- Job: hold the front of a removable sheet housing at the corner of a motion platform's base.
- Datum: top of the floor plate, at the middle of the corner; y sideways, z up.
- Stands on the floor plate, which is 10 mm mild steel.
- The housing's 4 mm front sheet lies against its outer face. That sheet reaches from z = 9 to 55 and is flat for 71 mm to each side. It has 6.6 mm holes at y = ±43, z = 18 and 44, for M6 screws driven from outside.
- Behind it, a folded sheet comes within 24 mm of the front sheet's inner face. The housing goes on late, so there must be no nuts to hold behind it.
- The housing passes on up to 2.6 kN up or down.
- Indoors, dry. Quantity: 180 a year.

There must be no nuts to hold behind this plate, so it carries the threads itself. At 8 mm thick it gives an M6 screw 1.3 diameters of thread. A 5 mm plate would give less than one.

Four screws tightened to 13 N m clamp with roughly 10 kN each. At a friction of 0.15 they hold about 6 kN, against the 2.6 kN that the housing passes on.

The plate is 116 mm wide, which leaves 15 mm outside each screw and stays clear of the housing's bends. It is 53 mm high, 9 mm above the upper screws, with its two top corners rounded.

S235 welds readily to the floor plate. The blank is laser-cut, then drilled and tapped, and it is coated together with the welded corner.

The model, in OpenSCAD:

```openscad
// Nose plate, drawn lying flat: x runs sideways, y up from the top of the floor plate, and z outward from the plate's back face.
// The heights in NOSE_SCREWS count from the floor plate's underside.

$fn = 96;

FOOT_T = 10;
NOSE_SCREWS = [for (y = [-43, 43], z = [28, 54]) [y, z]];
NOSE_PLATE = [116, 53, 8];

width = NOSE_PLATE[0];
height = NOSE_PLATE[1];
thickness = NOSE_PLATE[2];
corner_r = 4;

// A plate standing on its square bottom corners, with the top two rounded.
module outline() {
    hull() {
        translate([-width / 2, 0])
            square([width, height - corner_r]);
        for (side = [-1, 1])
            translate([side * (width / 2 - corner_r), height - corner_r])
                circle(r = corner_r);
    }
}

module holes(points, d) {
    for (p = points)
        translate(p)
            circle(d = d);
}

linear_extrude(height = thickness)
    difference() {
        outline();
        holes([for (s = NOSE_SCREWS) [s[0], s[1] - FOOT_T]], 6);
    }
```
